The scan head must come off its robot arm and go back without a new alignment. You have the head's half of that joint. The arm's half is a channel 54 mm wide and 70 mm high, with 8 mm side walls.

Datum: the arm's tool face, z toward the head, y up. The channel's floor is at z 8, its rim at z 39. From the floor stand four M6 screw heads, 10 mm wide and 6 high, on a 50 mm circle at 45°, and a 6 mm diamond locating pin at y -22, 8 mm tall, which bears in y only. Each wall has M4 clearance holes at (y, z) = (4, 23), (-17, 31) and (20, 31), sunk 4 mm from outside for the heads of M4 x 12 screws.

The head's printed body ends at z 39. It has a central pilot, 24.6 mm wide and 3 mm long, and four M4 inserts, 6 mm deep, at x ±19, y ±29.

The head weighs 3 kg; allow 6 N m at the joint. Five a year.

Repeatable seating calls for a solid metal block with milled faces: 6061-T6, 53.94 x 70 x 31 mm. That leaves 0.06 mm in the channel, little enough for the walls to close on it when the side screws are tightened.

It stands on the channel's floor, with a 6.02 mm hole over the pin. Four pockets, 11.5 mm wide and 7 deep, clear the M6 heads by 1 mm in height.

Three M4 threads in each side, 10 mm deep, take the wall screws. Undoing those six frees the head, while the joint to the plastic body stays untouched.

That body joint uses the 25 mm bore on the pilot and four M4 screws. Their heads are sunk 17 mm, leaving a 14 mm grip, so M4 x 20 screws fill the 6 mm inserts.

The part in CadQuery (millimetres):

```python
"""Head tongue. Screwed flat on the body's inserts. It stands on the adapter's floor and pin, and the adapter's walls close on it."""

import cadquery as cq

PITCH = {2: 0.4, 3: 0.5, 4: 0.7, 5: 0.8, 6: 1, 8: 1.25, 10: 1.5, 12: 1.75}
CLEAR = {2: 2.4, 3: 3.4, 4: 4.5, 5: 5.5, 6: 6.6, 8: 9, 10: 11}
TOOL_PCD = 50
FOOT_PIN = 16  # length of the locating pin, half of it in the channel's floor
PIN_PLAY = 0.02  # of a dowel in the piece that is slipped over it
HEAD_HALF = 35
TOWER_BACK = 39
ADAPTER_T = 8
ADAPTER_SCREWS = [(4, 23), (-17, 31), (20, 31)]
ADAPTER_PIN_Y = -22
TONGUE_HALF, TONGUE_BORE, TONGUE_SCREWS, TONGUE_GRIP = HEAD_HALF - ADAPTER_T - 0.03, 25, (38, 58), 14


def tapped(body, plane, points, m, depth):
    """Blind threads, with the core hole two pitches deeper."""
    core = round(m - PITCH[m], 1)
    body = body.copyWorkplane(plane).pushPoints(points).circle(m / 2).cutBlind(depth)
    deeper = depth + 2 * PITCH[m] * (1 if depth > 0 else -1)
    return body.copyWorkplane(plane).pushPoints(points).circle(core / 2).cutBlind(deeper)


floor = cq.Workplane("XY", origin=(0, 0, ADAPTER_T))

tongue = (
    floor.rect(2 * TONGUE_HALF, 2 * HEAD_HALF)
    .extrude(TOWER_BACK - ADAPTER_T)
    .edges("|Z")
    .fillet(1)
    .faces(">Z")
    .workplane(origin=(0, 0, TOWER_BACK))
    .hole(TONGUE_BORE)
)
# over the heads of the flange's screws
tongue = tongue.copyWorkplane(floor).polarArray(TOOL_PCD / 2, 45, 360, 4).circle(11.5 / 2).cutBlind(7)
tongue = (
    tongue.copyWorkplane(floor)
    .center(0, ADAPTER_PIN_Y)
    .circle((6 + PIN_PLAY) / 2)
    .cutBlind(FOOT_PIN / 2 + 2)
)
tongue = (
    tongue.faces("<Z")
    .workplane(origin=(0, 0, ADAPTER_T))
    .rarray(*TONGUE_SCREWS, 2, 2)
    .cboreHole(CLEAR[4], 7.5, TOWER_BACK - ADAPTER_T - TONGUE_GRIP)
)
for side in (-1, 1):
    wall = cq.Workplane("YZ", origin=(side * TONGUE_HALF, 0, 0))
    tongue = tapped(tongue, wall, ADAPTER_SCREWS, 4, -side * 10)

result = tongue
```
